The bottom of a gripper's body, 75 x 42 mm, needs a closure that also bolts to a robot's wrist. From the centre of the seam, the body offers M3 threads at (±33, ±16.5) and 2.5 mm dowels at (-34, -10.5) and (34, 8.5), standing out 3.5. A circuit board lies 0.3 above the seam. Its connectors and leads hang 5.2 below the seam, at x -20 to -7, y ±6, and at x 17.5 to 30.5, y ±12. Two lamp pins hang 1.5 down at (-25, ±1.3). Four screw heads, 4 across, hang 1.3 down at (-23, ±14.5) and (25, ±14.5). The motor driver, on the board's upper face at (8.5, 0), must shed its heat through the board and this part. The wrist plate takes four M3 on a 30 square and two 3 mm pins at (0, ±15), and a 2.5 screwdriver must pass the centre. 800 a year, dry indoor use.

I choose 6061-T6, milled from two sides and anodised, because the part is both a structural flange and a heat sink.

It is 7.5 thick. Two wells 5.5 deep take the connectors and leave a floor of 2. In y they stay between the two rows of wrist screws, whose M3 threads are 5 deep in the full thickness.

A shallow seat, 9 x 13 and 1.3 deep, lies under the driver. With the board 0.3 above the seam that leaves 1.6, so a soft pad 2 thick is squeezed by a fifth and bridges the gap.

The body screws sit in counterbores 3.5 deep, which sink their 3 mm heads below the wrist face. Small pockets clear the board's screws. The dowel holes are a sliding fit, and their uneven positions allow one way of fitting only. A 3.2 hole lets the screwdriver through. A wrist plate covers this hole, so the gripper must come off the wrist before its jaws can be released without power.

The part in build123d (millimetres):

```python
"""Base. z = 0 is the wrist face; the seam with the body lies at z = 7.5."""

from build123d import *

BODY_L, BODY_W, CORNER_R = 75, 42, 3
BASE_H = 7.5
EDGE, SEAM, LEAD_IN, MOUTH = 0.5, 0.3, 0.4, 0.2  # chamfers: outer edges, seams, pilots, small holes
PITCH = {2: 0.4, 2.5: 0.45, 3: 0.5, 12: 1.5}
CLEARANCE = {2: 2.2, 2.5: 2.9, 3: 3.4}
DRILL_PAST, REAM_STOCK = 1, 0.2  # a pilot hole runs past its thread or reamed length, and is under the reamer's size
SLIP_DEPTH = 4
DOWEL_SLIP = 2.53
LOCATE_D = 3
BASE_SCREWS = [(i * 33, j * 16.5) for i in (-1, 1) for j in (-1, 1)]
BASE_DOWELS = [(-34, -10.5), (34, 8.5)]
RELEASE_D = 3.2  # a 2.5 screwdriver passes base and board, and turns the slotted shaft against the closed brake
BOARD_X = 1
BOARD_SCREWS = [(BOARD_X + i * 24, j * 14.5) for i in (-1, 1) for j in (-1, 1)]
BASE_CBORE, HEAD_POCKET = (6, 3.5), (5, 2)  # for its own screws, and over the heads of the board's
WELLS, WELL_R, WELL_DEPTH = {-16: (25, 18), 23: (17, 25)}, 3.5, 5.5  # room for sockets, plugs and leads, by the x of its middle
DRIVER_AT, PAD_SEAT, PAD_SEAT_R, PAD_SEAT_DEPTH = (8.5, 0), (9, 13), 3, 1.3
FLANGE_PITCH, FLANGE_THREAD = 30, 5  # four M3 and two 3 H7 for a wrist plate on the grip's axis, which then covers the release hole
FLANGE_SCREWS = [(i * FLANGE_PITCH / 2, j * FLANGE_PITCH / 2) for i in (-1, 1) for j in (-1, 1)]
FLANGE_DOWELS = [(0, j * FLANGE_PITCH / 2) for j in (-1, 1)]
DOWN = (Align.CENTER, Align.CENTER, Align.MAX)


def underside(z, spots=((0, 0),)):
    """Places on a face that looks down, with x and y as seen from above."""
    return Locations(*[Pos(x, y, z) * Rot(180, 0, 0) for x, y in spots])


def topside(z, spots=((0, 0),)):
    return Locations(*[Pos(x, y, z) for x, y in spots])


def bore(d, depth, lead_in=0.0):
    """A hole into the face at each current location, with a chamfer at its mouth."""
    Cylinder(d / 2, depth, align=DOWN, mode=Mode.SUBTRACT)
    if lead_in:
        Cone(d / 2, d / 2 + lead_in, lead_in, align=DOWN, mode=Mode.SUBTRACT)


def tapped(size, depth):
    bore(size, depth, MOUTH)
    bore(size - PITCH[size], depth + DRILL_PAST)


def reamed(d, depth):
    bore(d, depth, MOUTH)
    bore(round(d - REAM_STOCK, 1), depth + DRILL_PAST)


with BuildPart() as base:
    with BuildSketch():
        RectangleRounded(BODY_L, BODY_W, CORNER_R)
    extrude(amount=BASE_H)
    chamfer(base.edges().group_by(Axis.Z)[0], EDGE)
    chamfer(base.edges().group_by(Axis.Z)[-1], SEAM)
    with BuildSketch(Plane.XY.offset(BASE_H)):
        for x, well in WELLS.items():
            with Locations((x, 0)):
                RectangleRounded(*well, WELL_R)
    extrude(amount=-WELL_DEPTH, mode=Mode.SUBTRACT)
    with BuildSketch(Plane.XY.offset(BASE_H)):
        with Locations(DRIVER_AT):
            RectangleRounded(*PAD_SEAT, PAD_SEAT_R)
    extrude(amount=-PAD_SEAT_DEPTH, mode=Mode.SUBTRACT)
    with topside(BASE_H, BOARD_SCREWS):
        bore(*HEAD_POCKET)
    with topside(BASE_H, BASE_DOWELS):
        reamed(DOWEL_SLIP, SLIP_DEPTH)
    with underside(0, BASE_SCREWS):
        bore(CLEARANCE[3], BASE_H)
        bore(*BASE_CBORE)
    with underside(0, FLANGE_SCREWS):
        tapped(3, FLANGE_THREAD)
    with underside(0, FLANGE_DOWELS):
        reamed(LOCATE_D, SLIP_DEPTH)
    with underside(0):
        bore(RELEASE_D, BASE_H, LEAD_IN)

result = base.part
```
